Rubber seals arrive one at a time through a tube, blown in ribs first. This slide carries each one 15 mm to the right, where a 4.6 mm pin pushes it out forward. No second seal may follow meanwhile.

It runs in a covered channel 8 mm wide and 17 mm high. Datum: the tube's axis, the channel's front wall and its floor.

- Tube and pin both enter from behind, 5 mm above the floor. The tube's mouth is 6.6 mm wide.
- Air cylinder at the left: with the rod back, its shoulder is 18 mm left of the datum, with an M3 stud 5 mm long, 4 mm behind the front wall and 5 mm above the floor.
- Stop pin: its face is 38 mm right of the datum.
- Suction port in the cover: 5 mm wide, 5 mm left of the datum, 3 mm behind the front wall.

The seal is 5.4 mm across and 7.8 mm long. At 6 bar the 10 mm cylinder pushes with 47 N, 1,800 times an hour. Build 120 a year.

The slide is a milled C45 block, 41 × 7.9 × 16.9 mm, with 0.05 mm of play on every side of the channel. At 7.9 mm thick it takes the whole 7.8 mm seal, so nothing sticks out to be sheared off as it moves.

The seal lies in a 5.8 mm cross bore, 0.2 mm clear all round. The bore's rear mouth opens to 6.9 mm, wider than the tube's 6.6 mm, so the seal meets no edge on its way in.

From the bore's centre the block reaches 23 mm to the right. After 15 mm of travel it meets the stop at 38 mm, with the bore on the pin's line. To the left it reaches 18 mm, up to the rod's shoulder. This tail then stands before the tube and holds back the next seal.

A recess about 1.5 mm deep in the front face joins the bore to the suction port above, so that air draws the seal fully home. The block is nickel-plated against rust.

The model, in CadQuery:

```python
"""Shuttle. It takes one seal across to the pin; its tail shuts the tube meanwhile.

Drawn with the rod back. The origin lies 15 right of the tube's axis, 3 behind the channel's front wall and 35 below its floor.
"""

import cadquery as cq

PLAY = 0.05
LIFT_STROKE = 40
LOAD_STROKE = 15

CYLINDER_10_REACH = 9
CYLINDER_10_STUD = 3
SHUTTLE_Y = (-3, 5)
SHUTTLE_LOW = 35
LOADER_TOP = 52
LOADER_LEFT = -42
SHUTTLE_RIGHT = 8
SEAL_WAY = 5.8
SEAL_MOUTH = 7

left, middle = LOADER_LEFT + CYLINDER_10_REACH, sum(SHUTTLE_Y) / 2
width = SHUTTLE_Y[1] - SHUTTLE_Y[0]

body = (
    cq.Workplane("XY")
    .box(SHUTTLE_RIGHT - left, width - 2 * PLAY, LOADER_TOP - SHUTTLE_LOW - 2 * PLAY, centered=False)
    .translate((left, SHUTTLE_Y[0] + PLAY, SHUTTLE_LOW + PLAY))
)

seal_way = (
    cq.Workplane("XZ", origin=(-LOAD_STROKE, SHUTTLE_Y[1], LIFT_STROKE))
    .circle(SEAL_WAY / 2)
    .extrude(width)
)

# At a bore's rear mouth.
lead_in_cone = (
    cq.Workplane("XY", origin=(-LOAD_STROKE, SHUTTLE_Y[1], LIFT_STROKE))
    .polyline([(0, 0), (SEAL_MOUTH / 2, 0), (0, -SEAL_MOUTH / 2)])
    .close()
    .revolve(360, (0, 0, 0), (0, 1, 0))
)

stud_hole = (
    cq.Workplane("YZ", origin=(left, middle, LIFT_STROKE))
    .circle(CYLINDER_10_STUD / 2)  # M3
    .extrude(7)
)

# the suction port in the cover draws the seal in through this
ejector_pocket = (
    cq.Workplane("XY")
    .box(8 + 3.5, 1.5, LOADER_TOP + 5 - (LIFT_STROKE - 3.5), centered=False)
    .edges("|Y")
    .fillet(2.5)
    .translate((-LOAD_STROKE - 8, SHUTTLE_Y[0], LIFT_STROKE - 3.5))
)

result = body.cut(seal_way).cut(lead_in_cone).cut(stud_hole).cut(ejector_pocket)
```
